This is the fixed core of a drone's outrunner motor. From its mounting face up, it holds a 17 x 35 x 10 bearing at 4 to 14 mm, kept in from below by a loose ring, and another at 34 to 44 mm that must slide on a 1.5 mm wave spring. The wound stator, 100 mm bore and 25 mm high, is glued on from 16 mm up. Four M5 screws come from below on a 70 mm circle, and a cowl hangs on four M4 screws on a 124 mm circle, 30 degrees to either side of two opposite M5 screws. Three 6.5 mm leads pass down near the rim, and air must get through. It bears 589 N of thrust (away from the mounting face, or toward it in the half of the motors that hang under their arms), 35 N m of torque and the windings' heat. 480 a year.

Both bearings and the stator must share one axis, so they sit on one turned piece. 6061 carries the heat off and is light.

The lower bearing is pressed into 34.99 mm against a shoulder and takes the thrust: on the shoulder where it pulls away from the mounting face, on the loose ring where it pushes toward it. The upper seat is 35.01 mm, so that its bearing slides, and is 1.5 mm deeper for the spring. The stator stands on a 103 mm step, on a seat of 99.9 mm that leaves room for glue. 35 N m shears that glue with only 0.09 MPa.

Between hub and rim I mill away all but four spokes, 12 mm wide and 21 mm high. They stand over the mounting screws and take their threads, 14 mm deep; the gaps let air through.

The 4 mm flange, 148 mm across, carries the cowl's threads and seven slots of 9 x 28 mm. One passes the leads in a grommet, the others air.

The part in CadQuery (millimetres):

```python
"""Stator carrier. z runs up the rotor's axis, and the mounting face lies at z = 32."""

import math
import cadquery as cq

lead = 0.5  # lead-in chamfers
mill_r = 5  # inside corners
motor_thread = 14
mount_top = 32
motor_pcd = 70
cowl_flute_r = 62
cowl_angles = (60, 120, 240, 300)
motor_d = 148
stator_bore = 100
stator_z = 48
stator_h = 25
bearing_d = 35
bearing_w = 10
bearing_zs = (36, 66)
bearing_seats = (bearing_d - 0.01, bearing_d + 0.01)
wave_spring = (34.5, 29, 1.5)
motor_bond = 0.1
carrier_flange, carrier_drum, carrier_hub, carrier_way, carrier_top = 4, 103, 46, 30, 75.5
carrier_window, carrier_spoke, spoke_top, carrier_vent = (23, 47.5), 12, 53, (62, 9, 28)
pitch = {3: 0.5, 4: 0.7, 5: 0.8, 6: 1, 8: 1.25, 12: 1.75, 16: 1.5}


def polar(r, angle):
    return r * math.cos(math.radians(angle)), r * math.sin(math.radians(angle))


def holes(spots, d, depth):
    return cq.Workplane("XY", origin=(0, 0, mount_top)).pushPoints(spots).circle(d / 2).extrude(depth)


def blind_thread(spots, d, depth):
    """A tapped hole whose pilot runs three pitches on."""
    return holes(spots, d, depth).union(holes(spots, round(d - pitch[d], 1), depth + 3 * pitch[d]))


quarters = (0, 90, 180, 270)
motor_bolt_spots = [polar(motor_pcd / 2, a) for a in quarters]
cowl_screw_spots = [polar(cowl_flute_r, a) for a in cowl_angles]


def spoked_windows(inner, outer, spoke, height):
    return (
        cq.Workplane("XY").circle(outer).circle(inner).extrude(height)
        .cut(cq.Workplane("XY").rect(2 * outer + spoke, spoke).extrude(height))
        .cut(cq.Workplane("XY").rect(spoke, 2 * outer + spoke).extrude(height))
        .edges("|Z").fillet(mill_r)
    )


def carrier_profile():
    rim, loose, seat, flange = bearing_seats[0] / 2, bearing_seats[1] / 2, (stator_bore - motor_bond) / 2, mount_top + carrier_flange
    lower, upper, top = bearing_zs[0] + bearing_w, bearing_zs[1] - wave_spring[2], stator_z + stator_h
    return [(rim + lead, mount_top), (motor_d / 2, mount_top), (motor_d / 2, flange), (carrier_drum / 2, flange), (carrier_drum / 2, stator_z),
            (seat, stator_z), (seat, top - lead), (seat - lead, top), (carrier_hub / 2, top), (carrier_hub / 2, carrier_top),
            (loose + lead, carrier_top), (loose, carrier_top - lead), (loose, upper), (carrier_way / 2, upper), (carrier_way / 2, lower), (rim, lower), (rim, mount_top + lead)]


carrier = cq.Workplane("XZ").polyline(carrier_profile()).close().revolve(360, (0, 0, 0), (0, 1, 0))
carrier = carrier.cut(spoked_windows(*carrier_window, carrier_spoke, 100))
carrier = carrier.cut(
    cq.Workplane("XY", origin=(0, 0, spoke_top))
    .circle(carrier_window[1])
    .circle(carrier_window[0])
    .extrude(carrier_top - spoke_top)
)

vent = (
    cq.Workplane("XY")
    .center(carrier_vent[0], 0)
    .slot2D(carrier_vent[2], carrier_vent[1], 90)
    .extrude(mount_top + carrier_flange)
)
for a in (0, 30, 90, 150, 210, 270, 330):
    carrier = carrier.cut(vent.rotate((0, 0, 0), (0, 0, 1), a))

carrier = carrier.cut(blind_thread(motor_bolt_spots, 5, motor_thread))
carrier = carrier.cut(holes(cowl_screw_spots, 4, carrier_flange))

result = carrier
```
